The bowl of a compressed air filter holds at least 50 cm³ of water below −49 mm and shows its level, at 10 bar (15 on test), 5 to 50 °C and with mineral oil present. Heights start at the top of the guard carrying it: the guard's rim slopes inward at 35° from 59.4 mm diameter to an inner edge rounded to 2.2 mm radius, with two opposite notches 5.6 wide and 3.8 mm deep against turning, and its bore narrows from 55.4 mm to 51.8 mm at −102; the head's 60.3 mm bore has a 2 mm O-ring in a 63.1 mm groove centred at +6.35 and a ceiling at +13.9, and on its way in the bowl rises up to 3.5 mm above its locked place, to which the twist lowers it. Through the floor passes a drain's 16 mm spigot, from a shoulder at −99.5 to a flange at −92.5 with a 16 × 1.5 O-ring beneath; 30,000 a year.

The water must be seen through a pressure wall, which calls for clear, tough polycarbonate. A 3 mm wall has 8.6 MPa of hoop stress at 10 bar and 13 on test. The floor is a half sphere, since a flat one of equal thickness would reach about 48 MPa at 10 bar.

The body is 54.6 mm across under the shoulder, 0.4 mm clear of the guard all round. A 35° shoulder sits in the guard's rim, and two tabs 5 mm wide stop it turning. The 60 mm mouth stands 10 mm high, so it clears the ceiling by 0.4 mm when lifted. It squeezes the O-ring by about 19%, after a 20° lead-in has opened it.

A boss surrounds the drain hole, whose chamfered upper edge makes the O-ring's groove. The mould parts at the shoulder, below the sealing band. Plastic enters through a diaphragm across the hole, so there is no weld line; the diaphragm is then drilled out.

The model, in build123d:

```python
"""Bowl; heights from the end of its boss, 99.5 mm below the top of the guard."""

from math import radians, sqrt, tan
from build123d import *

PLAY = 0.3  # between moulded pieces
DRAFT = 0.6
GUARD_WALL = 2.5
KEY_W = 5
KEY_H = 3.5
BOWL_D, BOWL_WALL, SHOULDER_H = 54.6, 3, 99.5  # under 9 MPa of hoop stress at 10 bar
DOME_R, FLOOR_D, FLOOR_H, FLOOR_BOSS_D = 26, 26, 7, 23  # a half sphere, with a flat and a boss round the drain's hole
MOUTH_D, MOUTH_H, MOUTH_LEAD = 60, 10, 1.8
RIM_D = 59.4
RIM_ANGLE = 35
SHOULDER_R = 3
FLARE_H = 8
FLOOR_SINK = 2.1  # with spigot and flange it makes a three-sided groove for an O-ring 16 x 1.5
NECK_SPIGOT_D = 16  # passes through the bowl's boss
STANDING = (Align.CENTER, Align.CENTER, Align.MIN)


def lean(length, angle=DRAFT):
    return length * tan(radians(angle))


def half_section(*corners):
    """An outline to revolve about Z; a corner is (r, z) or (r, z, fillet radius)."""
    with BuildSketch(Plane.XZ) as outline:
        Polygon(*[corner[:2] for corner in corners], align=None)
        for r, z, radius in (corner for corner in corners if len(corner) == 3):
            fillet(outline.vertices().sort_by_distance((r, z, 0))[0], radius)
    return outline.sketch


DOME_H = FLOOR_H + sqrt((DOME_R - BOWL_WALL) ** 2 - (FLOOR_D / 2) ** 2)  # of the dome's centre


def bowl_room():
    top, spigot_r, dome_r = SHOULDER_H + MOUTH_H, NECK_SPIGOT_D / 2, DOME_R - BOWL_WALL
    hole_r, wall_r, mouth_r = spigot_r + PLAY / 2, BOWL_D / 2 - BOWL_WALL, MOUTH_D / 2 - BOWL_WALL
    with BuildPart() as room:
        with Locations((0, 0, DOME_H)):
            Sphere(dome_r, arc_size2=0, align=None)
        split(bisect_by=Plane.XY.offset(FLOOR_H))
        revolve(half_section((0, 0), (hole_r, 0), (hole_r - lean(FLOOR_H), FLOOR_H - FLOOR_SINK + PLAY / 4),
                             (spigot_r + FLOOR_SINK, FLOOR_H), (0, FLOOR_H)))
        revolve(half_section((0, DOME_H), (dome_r, DOME_H), (wall_r, SHOULDER_H, 5),
                             (mouth_r, SHOULDER_H + FLARE_H, 5), (mouth_r + lean(MOUTH_H), top), (0, top)))
    return room.part


MOUTH_AT = SHOULDER_H + lean((MOUTH_D - RIM_D) / 2, RIM_ANGLE)  # where the shoulder's cone runs out

top, lip_r = SHOULDER_H + MOUTH_H, MOUTH_D / 2 - lean(MOUTH_H - MOUTH_LEAD)
with BuildPart() as bowl:
    with Locations((0, 0, DOME_H)):
        Sphere(DOME_R, arc_size2=0, align=None)
    split(bisect_by=Plane.XY.offset(1))
    Cone(FLOOR_BOSS_D / 2, FLOOR_BOSS_D / 2 + lean(FLOOR_H, 3), FLOOR_H, align=STANDING)
    fillet(bowl.edges(Select.NEW), SHOULDER_R)
    revolve(half_section((0, DOME_H), (DOME_R, DOME_H), (BOWL_D / 2, SHOULDER_H - lean((RIM_D - BOWL_D) / 2, RIM_ANGLE), SHOULDER_R),
                         (MOUTH_D / 2, MOUTH_AT), (lip_r, top - MOUTH_LEAD), (lip_r - lean(MOUTH_LEAD, 20), top), (0, top)))
    # two tabs under the shoulder
    with BuildSketch(Plane.XY.offset(MOUTH_AT)), GridLocations(0, BOWL_D, 1, 2):
        Rectangle(KEY_W, 2 * GUARD_WALL - PLAY)
    extrude(amount=-KEY_H, taper=3)
    add(bowl_room(), mode=Mode.SUBTRACT)

result = bowl.part
```
